Gas leaves a vacuum pump's last stage through two holes in a flat iron seat, under a shallow pool of oil. A valve must let each pulse out and shut before air or oil can return.

Positions on the seat are (x, y) from the point above the shaft at the middle of the stage.

- Holes: 9 mm, at (-16, ±9.5).
- Fixing: two M5 screws at (12, ±9.5), under a clamp 34 mm wide that lies flat from x = 2 to 19. From x = 2 toward the holes the clamp rises at 8° for 25 mm and limits the lift.
- Room on the seat: x = -35 to 24, and 19.5 mm either side of the centreline.
- 50 pulses a second at 1,500 rpm, day and night.
- Up to 1.5 bar holds the valve shut over the holes.
- Mineral oil, air and water vapour, up to 90 °C.
- One per pump, 4,000 a year.

A flat spring that is its own hinge has no pivot to wear at 50 strokes a second. I cut it by laser from 0.2 mm stainless 301 spring strip, which bears water vapour and needs no bending.

- **Two tongues.** A 4 mm slot from the free end parts the reed into tongues 15 mm wide, so each seats on its own hole. They overlap the holes by 3 mm at the sides and 2.5 mm at the tip.
- **Thickness when shut.** Over a 9 mm hole, 1.5 bar gives 1.24 x 0.15 x (4.5 / 0.2)² = 94 MPa.
- **Thickness when open.** The free length is 25 mm. Gas lifts it over the holes, 18 mm from the root. When the tip reaches the clamp, 3.5 mm up, the root sees 3 x 190,000 x 0.2 x 3.5 / (18 x (75 - 18)) = about 390 MPa.
- **Speed.** In air the tongues swing at 0.162 x 0.2 / 25² x 4.9e6 = about 250 Hz, five times the pulse rate, which leaves a margin for the oil that slows them.
- **Root.** It is 34 mm wide, like the clamp, with two 5.5 mm holes for the screws.
- **Edges.** The laser leaves a burr, which can hold the reed off its seat, and a remelted skin, where cracks start when the root bends to 390 MPa 50 times a second. The cut reeds must be tumbled until their edges are smooth and round, before any is fitted.

The part in CadQuery (millimetres):

```python
"""Exhaust reed."""

import cadquery as cq

CLEAR = {3: 3.4, 4: 4.5, 5: 5.5, 6: 6.6, 8: 9, 12: 13.5}
REED_T = 0.2
REED_W = 34
REED_ROOT = 19
REED_TIP = -23
REED_SCREWS = [(12, -9.5), (12, 9.5)]
SLOT_END = -4
SLOT_W = 4

result = (
    cq.Workplane("XY")
    .center((REED_TIP + REED_ROOT) / 2, 0)
    .rect(REED_ROOT - REED_TIP, REED_W)
    .extrude(REED_T)
    .edges("|Z")
    .fillet(3)
    .faces(">Z")
    .workplane(origin=(0, 0, 0))
    .pushPoints(REED_SCREWS)
    .hole(CLEAR[5])
    .faces(">Z")
    .workplane(origin=(0, 0, 0))
    .center((REED_TIP + SLOT_END) / 2, 0)
    .slot2D(SLOT_END - REED_TIP + SLOT_W, SLOT_W)
    .cutThruAll()
)
```
